Design the fixed housing that carries one driven wheel of a 120 kg outdoor robot. Measure outward along the axle from the outer face of the steel drive plate.

The plate is 7.94 mm thick with a 62.5 mm hole. Behind it the gearbox has a recess 62 mm across and 4 mm deep, and four M8 threads on a 62 mm square. Two 25 × 52 × 15 bearings lie at 0 to 15 and 35 to 50 mm; their inner rings are clamped on the turning axle. A 31 mm axle collar lies inboard of them. A 40 × 52 × 7 seal runs on the hub, whose flange starts at 66 mm.

The tyre's middle is at 70 mm and its radius is 210. Allow 1.2 kN upward and 400 N sideways at the ground. Expect spray and grit. Quantity: 400 a year.

The two loads together put 159 N m about the inner bearing. Over 35 mm between bearing centres that is 4.5 kN on the outer one, only 6 MPa on its seat, so 6061 is strong enough.

The housing is turned from hollow bar. Both seats are one straight 52 H7 bore cut in a single pass, which keeps them in line. The inner rings are tight on the axle, so the outer ones slide: a shoulder stops them at one end, and a circlip in a 2.15 mm groove leaves 0.15 mm of float. The bore runs on past the groove to take the seal, and the housing ends at 61 mm, 5 short of the hub's flange.

An 11 mm spigot, 61.96 mm across, passes through the plate and centres in the gearbox recess, so the plate's hole can be loose. The 108 × 10 mm flange takes four M8 screws that clamp housing, plate and gearbox together. The wall round the bearings is 7 mm.

The part in build123d (millimetres):

```python
"""Bearing housing; z runs outward along the axle from the robot's middle, and the drive plate's outer face lies at z = FRAME_Y."""

import math
from build123d import *

SIDES = (-1, 1)  # left, right
CLEAR = {3: 3.4, 4: 4.5, 5: 5.5, 6: 6.6, 8: 9, 10: 11}  # ISO 273 medium
FRAME_Y = 222
B6205 = (25, 52, 15)
BOLT_SQUARE, PILOT_D, HOUSING_END, HOUSING_FLANGE = 62, 62, 283, 10
SPACER_L = 20
HUB_Y = FRAME_Y + 2 * B6205[2] + SPACER_L
TOP = (Align.CENTER, Align.CENTER, Align.MAX)
UP = (0, 0, 1)


def spot(point, normal=UP, x_dir=None):
    """A place on a face; its z points out of the face."""
    return Plane(point, x_dir or ((0, 1, 0) if abs(Vector(normal).X) > 0.99 else Vector(1, 0, 0) - Vector(normal) * Vector(normal).X), normal).location


def corners(w, h=None):
    return [(u * w / 2, v * (h or w) / 2) for u in SIDES for v in SIDES]


def outline(points, plane=Plane.XY):
    """A face through (u, v) points; a third number chamfers that corner or, if negative, rounds it."""
    spots, runs = [Vector(p[0], p[1]) for p in points], []
    for k, point in enumerate(points):
        here, size = spots[k], point[2] if len(point) > 2 else 0
        back, on = (spots[k - 1] - here).normalized(), (spots[(k + 1) % len(spots)] - here).normalized()
        half = math.radians(back.get_angle(on)) / 2
        leg = size if size >= 0 else -size / math.tan(half)
        crown = here + (back + on).normalized() * (size - size / math.sin(half)) if size < 0 else None
        runs.append((here + back * leg, crown, here + on * leg))
    edges = []
    for (start, crown, end), following in zip(runs, runs[1:] + runs[:1]):
        if (end - start).length > 1e-6:
            edges.append(Edge.make_three_point_arc(start, crown, end) if crown else Edge.make_line(start, end))
        if (following[0] - end).length > 1e-6:
            edges.append(Edge.make_line(end, following[0]))
    face = Face(Wire(edges))
    return plane * (face if face.normal_at().Z > 0 else -face)


def turned(profile):
    """Adds the body of revolution of an (r, z) profile about Z."""
    revolve(outline(profile, Plane.XZ), Axis.Z)


def holes(places, d, depth):
    with Locations(*places):
        Cylinder(d / 2, depth, align=TOP, mode=Mode.SUBTRACT)


AXLE_SEAT = B6205[1] / 2  # H7: only the inner rings are pressed, and the circlip leaves the outer ones 0.15 to float
HOUSING_PROFILE = [
    (22, FRAME_Y - 11, 0.5), (PILOT_D / 2 - 0.02, FRAME_Y - 11, 1), (PILOT_D / 2 - 0.02, FRAME_Y), (54, FRAME_Y, 0.5), (54, FRAME_Y + HOUSING_FLANGE, 0.5), (33, FRAME_Y + HOUSING_FLANGE, -2),
    (33, HOUSING_END, 1), (AXLE_SEAT, HOUSING_END, 1), (AXLE_SEAT, HUB_Y + 2.15), (27.5, HUB_Y + 2.15), (27.5, HUB_Y), (AXLE_SEAT, HUB_Y), (AXLE_SEAT, FRAME_Y), (22, FRAME_Y),
]  # DIN 472 groove 55 x 2.15
HOUSING_BOLTS = [spot((u, v, FRAME_Y + HOUSING_FLANGE)) for u, v in corners(BOLT_SQUARE)]

with BuildPart() as housing:
    turned(HOUSING_PROFILE)
    holes(HOUSING_BOLTS, CLEAR[8], HOUSING_FLANGE)

result = housing.part
```
